Design the holder from which an underwater vehicle drops a marker: a steel ball of 19 mm, 28 g.

It hangs under a flat bar, 40 mm wide, by two M4 screws from above, 15 mm fore and aft of the ball's axis. Grippers on both sides leave 68 mm between them, and the ground is 82 mm below the bar.

A solenoid with an M12 x 1 nose, 8 mm long, screws in from one end. Its 6 mm plunger lies under the ball, reaches 26 mm beyond the solenoid's shoulder and draws back 14 mm.

The ball must fall at once, under water, and can be loaded from below by hand. It must not rattle far while the vehicle moves. One a year.

One block can be chute, latch mount and hanger together. I mill it from acetal, which doesn't corrode, lets the ball slide and takes threads well enough for these small loads.

The chute is 20 mm, open below, with 0.5 mm round the ball. Its roof is 0.5 mm above the ball as it rests on the plunger, so there is little room to rattle.

In so close a chute the ball would fall like a piston and draw a vacuum behind it. A 6 mm vent crosses the block above the ball's middle and lets water follow.

The block is 46 mm long, which puts the solenoid's shoulder 23 mm from the chute's axis. The plunger reaches 3 mm past that axis, under the ball's centre. Drawn back, it stands 11 mm from it, 1 mm clear of the chute.

The M4 threads are blind, 11.5 mm deep, with 3 mm between them and the chute. At 32 mm wide, the block leaves 18 mm to each gripper.

The part in OpenSCAD (millimetres):

```openscad
// Dropper. A chute for the marker ball, with a vent across its upper end

$fn = 96;
eps = 0.01;

PITCH = 0.7;  // M4

PLUG_THREAD = 12;
MARKER_D = 19;
MARKER_Z = -18.5;
PLUNGER_D = 6;
PLUNGER_Z = MARKER_Z - (MARKER_D + PLUNGER_D) / 2;
DROPPER = [32, 46, 42];
DROPPER_SCREWS = 15;
DROPPER_THREAD = 11.5;

CHUTE_D = MARKER_D + 1;
CHUTE_DEPTH = DROPPER[2] + MARKER_Z + MARKER_D / 2 + 0.5;
VENT_Z = MARKER_Z + 4;
VENT = 6;
DROPPER_CORNER = 4;

// A hole down from the origin, into a face that looks along +z
module drill(d, depth) {
    translate([0, 0, -depth])
        cylinder(d = d, h = depth + eps);
}

function core_depth(pitch, depth) = round(10 * (depth + 1.5 * pitch + 0.1)) / 10;

// Blind threads, with the tap drill running on beyond them.
module tap(m, pitch, depth) {
    drill(m, depth);
    drill(m - pitch, core_depth(pitch, depth));
}

module body() {
    translate([0, 0, -DROPPER[2]])
        linear_extrude(DROPPER[2])
            offset(r = DROPPER_CORNER)
                square([DROPPER[0] - 2 * DROPPER_CORNER,
                        DROPPER[1] - 2 * DROPPER_CORNER], center = true);
}

difference() {
    body();

    // Chute, from below
    translate([0, 0, -DROPPER[2]])
        rotate([180, 0, 0])
            drill(CHUTE_D, CHUTE_DEPTH);

    // Vent, right across
    translate([DROPPER[0] / 2, 0, VENT_Z])
        rotate([0, 90, 0])
            drill(VENT, DROPPER[0] + eps);

    // Solenoid, from aft into the chute
    translate([0, DROPPER[1] / 2, PLUNGER_Z])
        rotate([-90, 0, 0])
            drill(PLUG_THREAD, DROPPER[1] / 2);

    // Bolts, from above
    for (y = [DROPPER_SCREWS, -DROPPER_SCREWS])
        translate([0, y, 0])
            tap(4, PITCH, DROPPER_THREAD);
}
```
